Carries the fan motor of a window cleaning robot above its impeller, and leads the damp exhaust out past the electronics. Datum: fan axis, z up from the glass; mm.
- Sits in a 68.3 bore whose rim is at z=43; 2.9 screws at (±39.9,±14.5).
- Motor: 36 across, 22 tall, face z=43.3, boss 10×2 below; three M2.5 threads on a 19 circle, first on +x. A 1.5 sponge ring, 35/26 across, damps the can.
- The impeller, 64 across, turns at 30,000 rpm. Its back plate is at z=37.5, and a balancing ridge on it, at radius 26 to 28, reaches z=38.5. Air rises past its rim.
- Housing's ceiling z=63, with a 44 hole over the motor, under a cap that is hollow up to z=67. Its drum, inside radius about 40, has vents toward +y and −y, above z=51.
- Leads cross at 40, 140, 220 and 320°, in bundles up to 10 wide, above z=49.5. Over them, fingers of the housing, 9.8 wide and at radius 36.5 to 37.9, reach down to z=53. So do four ribs, 34.5° to each side of +y and −y, which fill the drum inward to radius 38.35.
- 50,000 a year.

The motor spins at 30,000 rpm, so its seat must be stiff: PA6-GF30, moulded, with a 1.8 mm floor and six ribs running out to the rim.

The floor's underside is at z=40.5, 2 mm clear of the impeller's ridge. The heads of the motor's screws hang 2.1 mm below it, inside the ridge, and clear the back plate by 0.9 mm. Six slots round the motor pass the air, about 1,260 mm² together. The screws clamp the motor on three pads, 1 mm high, and not through the sponge. The sponge is squeezed from 1.5 to 1 mm beside them.

A chimney of 38.2 mm radius rises to z=62.7, just under the ceiling. It opens toward the vents, 33° to each side of +y and −y, above z=50.3. A sill under each opening reaches out to the drum, so little damp air falls back onto the electronics. Four notches, 10.5 mm wide at the top, let the leads be laid in from above, and the housing's fingers close them over the leads.

Below each sill the chimney's outside is shaped by the mould's lower half. With the draft of the rest it would widen downward by 0.07 mm there and catch, so its draft is turned round: 38.1 mm radius under the sill, 38.0 at z=43. That leaves the wall 1.5 mm thick.

The 67.9 mm plug centres the unit in its bore, and four ears take the screws.

The model, in build123d:

```python
"""Fan mount."""

import math
from build123d import *

Z_TOP = 65
WALL = 2
DRAFT = 1
Z_CEILING = Z_TOP - WALL
BIG, SMALL = 2.9, 2.2  # thread-forming screws
CLEAR = {BIG: 3.3, SMALL: 2.6}
BOSS = {BIG: 6.4, SMALL: 5.2}
THIN = 1.8
EAR_T = 3
Z_PAN = 43
WELL_R = 34
Z_MOUNT = 40.5
MOUNT_SCREW_R = 42.5
Z_FAN = 43.3
CHIMNEY_R, CHIMNEY_T, Z_CHIMNEY, OUTLET_ANGLE, Z_OUTLET = 38.2, 1.7, Z_CEILING - 0.3, 33, 50.3  # the chimney leads the damp exhaust to the vents, past board and battery
SILL_R, SILL_T = 40.2, 1.5  # under each outlet a sill reaches out to the drum
LEAD_NOTCHES = (40, 140, 220, 320)
LEAD_NOTCH_W = 10
Z_LEAD_NOTCH = 49.5
FAN_D = 36
FAN_BOSS = 10
FAN_SCREW_R = 9.5
FAN_PAD_D = 5
SUB = Mode.SUBTRACT
UP = (Align.CENTER, Align.CENTER, Align.MIN)


def belt(wheels, grow=0.0):
    """The outline that runs anticlockwise round circles (x, y, r), grown by an offset; a negative r is a hollow curve."""
    wheels = [(Vector(x, y), r + grow) for x, y, r in wheels]
    runs = []
    for (a, ra), (b, rb) in zip(wheels, wheels[1:] + wheels[:1]):
        way = (b - a).normalized()
        out = way.rotate(Axis.Z, -math.degrees(math.acos(max(-1, min(1, (ra - rb) / (b - a).length)))))
        runs.append((a + out * ra, b + out * rb, out.rotate(Axis.Z, 90)))
    edges = []
    for (start, end, heading), following in zip(runs, runs[1:] + runs[:1]):
        edges += [Edge.make_line(start, end), Edge.make_tangent_arc(end, heading, following[0])]
    return Face(Wire(edges))


def prism(face, z0, z1, draft=DRAFT, mode=Mode.ADD):
    """Extrudes an outline from z0 to z1; it narrows on the way by the draft."""
    face = face.faces()[0].moved(Location((0, 0, z0)))
    face = face if face.normal_at().Z * (z1 - z0) > 0 else -face
    return extrude(face, abs(z1 - z0), taper=draft, mode=mode)


def posts(places, d, z0, z1, draft=DRAFT, mode=Mode.ADD):
    """Round bosses or holes of diameter d at z0, which narrow toward z1."""
    high = abs(z1 - z0)
    with Locations(*[Location((x, y, z0), (0 if z1 > z0 else 180, 0, 0)) for x, y in places]):
        if draft:
            return Cone(d / 2, d / 2 - high * math.tan(math.radians(draft)), high, align=UP, mode=mode)
        return Cylinder(d / 2, high, align=UP, mode=mode)


def turned(points, x=0.0, y=0.0, mode=Mode.ADD):
    """Revolves a section of (r, z) or (r, z, corner radius) about the upright through x, y."""
    face = Face(Wire.make_polygon([(x + p[0], y, p[1]) for p in points]))
    for r, z, radius in (p for p in points if len(p) == 3):
        face = face.fillet_2d(radius, [face.vertices().sort_by_distance((x + r, y, z))[0]])
    return revolve(face, Axis((x, y, 0), (0, 0, 1)), mode=mode)


def polar(r, *angles, about=(0, 0)):
    return [(about[0] + r * math.cos(math.radians(a)), about[1] + r * math.sin(math.radians(a))) for a in angles]


def both_ends(places):
    """Places at the +x end, and the same turned half a turn about the fan."""
    return [*places, *[(-x, -y) for x, y in places]]


def lean(height, draft=DRAFT):
    return height * math.tan(math.radians(draft))


def sectors(r0, r1, spans, about=(0, 0)):
    """Openings between two radii, each from one angle to another."""
    faces = []
    for a, b in spans:
        inner, outer = polar(r0, b, (a + b) / 2, a, about=about), polar(r1, a, (a + b) / 2, b, about=about)
        face = Face(Wire([Edge.make_three_point_arc(*outer), Edge.make_line(outer[2], inner[0]), Edge.make_three_point_arc(*inner), Edge.make_line(inner[2], outer[0])]))
        faces.append(face.fillet_2d(1.5, face.vertices()))
    return faces


def lug(at, toward, r):
    """The plan of an ear that runs from a screw into the wall at another point."""
    return belt([(*at, r), (*toward, r)])


def ring(r0, r1, z0, z1, x=0.0, y=0.0, draft=DRAFT, mode=Mode.ADD):
    """A round rib between two radii at z0, which thins toward z1."""
    thin = lean(abs(z1 - z0), draft)
    return turned([(r0, z0), (r1, z0), (r1 - thin, z1), (r0 + thin, z1)], x, y, mode)


def spokes(count, r0, r1, thick, z0, z1, start=0.0, mode=Mode.ADD):
    """Radial ribs."""
    for k in range(count):
        prism(radial(start + 360 * k / count, r0, r1, thick), z0, z1, 0.7, mode)


def radial(angle, r0, r1, wide):
    """The plan of a bar that points outward at an angle."""
    return Face(Wire.make_polygon([(r0, -wide / 2), (r1, -wide / 2), (r1, wide / 2), (r0, wide / 2)])).rotate(Axis.Z, angle)


MOUNT_SCREWS = both_ends(polar(MOUNT_SCREW_R, -20, 20))
FAN_SCREWS = polar(FAN_SCREW_R, 0, 120, 240)


def outlets():
    """The plans of the chimney's two openings toward the vents."""
    corners = lambda a, b: [*polar(FAN_D / 2, a), *polar(2 * CHIMNEY_R, a, b), *polar(FAN_D / 2, b)]
    return [Face(Wire.make_polygon(corners(angle - OUTLET_ANGLE, angle + OUTLET_ANGLE))) for angle in (90, 270)]


def sills():
    return sectors(CHIMNEY_R - 1.2, SILL_R, [(angle - OUTLET_ANGLE + 0.5, angle + OUTLET_ANGLE - 0.5) for angle in (90, 270)])


floor, top, bore = Z_MOUNT + THIN, Z_PAN + EAR_T, CHIMNEY_R - CHIMNEY_T
with BuildPart() as mount:
    posts([(0, 0)], 2 * WELL_R - 0.1, Z_PAN, Z_MOUNT)
    with Locations(Rot(0, 0, 90)):
        posts([(0, 0)], 2 * CHIMNEY_R, Z_PAN, Z_CHIMNEY, 0.7)
        posts([(0, 0)], 2 * (bore + lean(Z_CHIMNEY - Z_PAN - WALL, 0.7)), Z_CHIMNEY, Z_PAN + WALL, 0.7, SUB)
    for outlet in outlets():
        prism(outlet, Z_CHIMNEY, Z_OUTLET, mode=SUB)
    with BuildPart(mode=SUB):  # under the sills the mould's lower half shapes the wall, so there it narrows downward
        for outlet in outlets():
            prism(outlet, Z_PAN, Z_OUTLET - SILL_T)
        posts([(0, 0)], 2 * (CHIMNEY_R - 0.1), Z_OUTLET - SILL_T, Z_PAN, mode=SUB)
    for sill in sills():
        prism(sill, Z_OUTLET - SILL_T, Z_OUTLET)
    for angle in LEAD_NOTCHES:
        prism(radial(angle, bore - 2, CHIMNEY_R + 2, LEAD_NOTCH_W + 0.5), Z_CHIMNEY, Z_LEAD_NOTCH, mode=SUB)
    for x, y in MOUNT_SCREWS:
        prism(lug((x, y), (0.94 * x, 0.94 * y), BOSS[BIG] / 2), Z_PAN, top)
    posts([(0, 0)], 2 * (WELL_R - THIN), top, floor, mode=SUB)
    ring(FAN_D / 2 + 0.3, FAN_D / 2 + 0.3 + THIN, floor, floor + 7)  # collar round the motor
    spokes(6, FAN_D / 2 + 1, WELL_R - 1, 1.4, floor - 0.5, Z_PAN + WALL - 0.4)
    for slot in sectors(FAN_D / 2 + 4.5, WELL_R - 2.5, [(a + 5, a + 55) for a in range(0, 360, 60)]):
        prism(slot, Z_MOUNT, floor, 0, SUB)
    posts(FAN_SCREWS, FAN_PAD_D, floor, Z_FAN)  # the screws clamp the motor on these pads, and not through its gasket
    posts([(0, 0)], FAN_BOSS + 0.2, Z_MOUNT, floor, 0, SUB)
    posts(FAN_SCREWS, 2.8, Z_MOUNT, Z_FAN, 0, SUB)
    posts(MOUNT_SCREWS, CLEAR[BIG], Z_PAN, top, 0, SUB)

result = mount.part
```
